Requirements for the side of a cable duct, which also fixes the duct to a column:

- Datum: the column's front face and the table top; the column is 90 mm wide.
- The duct's front sheet is as wide as the column. Seen from the side, its outer face stands 56 mm ahead from 495 mm down to 112 mm, slopes out to 101 mm at a height of 71 mm, and drops straight to 1 mm. The side is welded to it.
- The column's flank has a slot 10 mm wide, 22.5 mm behind the front face, over its full height.
- The column's foot is 16 mm high, reaches 25 mm forward and is wider than the duct.
- The duct must come off with all its cables in place.

Background: each machine has two such ducts, with a left and a right side each. 600 pieces a year; white, indoors.

A flat sheet has no hand, so one laser-cut shape serves all four places. It is 1.52 mm DC01, welded to the front and powder coated with it.

Its front edge follows the given profile. Its back edge laps the column's flank by 5 mm, which closes the duct without hiding the slot. At the bottom it is cut back to pass the foot with 2 mm of room in front and above.

Two tabs, 30 mm high, reach 32.5 mm behind the column's face. Each has a 5.5 mm hole over the slot, for an M5 screw into a slot nut. They sit at heights of 45 and 440 mm, near both ends, so the duct can't rock. The slot lets the nuts slide to meet the holes.

With those screws out, the whole duct pulls forward off the column. Its back is open, so the cables stay where they are.

CAD program (OpenSCAD, mm):

```openscad
// Duct cheek. y runs back and z up; the column's front face is at y = 333 and the table top at z = 655.

$fn = 96;

SHEET = 1.52;
PLATE_16 = 15.88;
CLEAR_5 = 5.5;
TABLE_Z = 655;
COLUMN = 90;
COLUMN_Y = 378;
COLUMN_GRID = 45;
COLUMN_FOOT = 140;
COLUMN_Z0 = TABLE_Z + PLATE_16;
DUCT_Y = 277;
DUCT_TOE_Y = 232;
DUCT_Z = [656, 726, 767, 1150];
DUCT_SCREW_Z = [700, 1095];
CORNER_R = 2;

DUCT_FRONT = [[DUCT_Y, DUCT_Z[3]], [DUCT_Y, DUCT_Z[2]], [DUCT_TOE_Y, DUCT_Z[1]], [DUCT_TOE_Y, DUCT_Z[0]]];
DUCT_HOLES = [for (z = DUCT_SCREW_Z) [COLUMN_Y - COLUMN_GRID / 2, z]];

back = COLUMN_Y - COLUMN / 2 + 5;
foot = COLUMN_Y - COLUMN_FOOT / 2 - 2;
tabs = [
    for (h = DUCT_HOLES)
        each [[back, h[1] - 15], [h[0] + 10, h[1] - 15], [h[0] + 10, h[1] + 15], [back, h[1] + 15]]
];

// Rounds the inner corners, then the outer ones.
module outline(points, radius) {
    offset(r = radius) offset(delta = -radius)
        offset(r = -radius) offset(delta = radius)
            polygon(points);
}

// Extrudes a sketch drawn in y and z.
module along_x(length) {
    rotate([90, 0, 90])
        linear_extrude(height = length)
            children();
}

module cheek() {
    along_x(SHEET)
        difference() {
            outline(concat(
                DUCT_FRONT,
                [[foot, DUCT_Z[0]], [foot, COLUMN_Z0 + 2], [back, COLUMN_Z0 + 2]],
                tabs,
                [[back, DUCT_Z[3]]]
            ), CORNER_R);
            for (p = DUCT_HOLES)
                translate(p) circle(d = CLEAR_5);
        }
}

cheek();
```
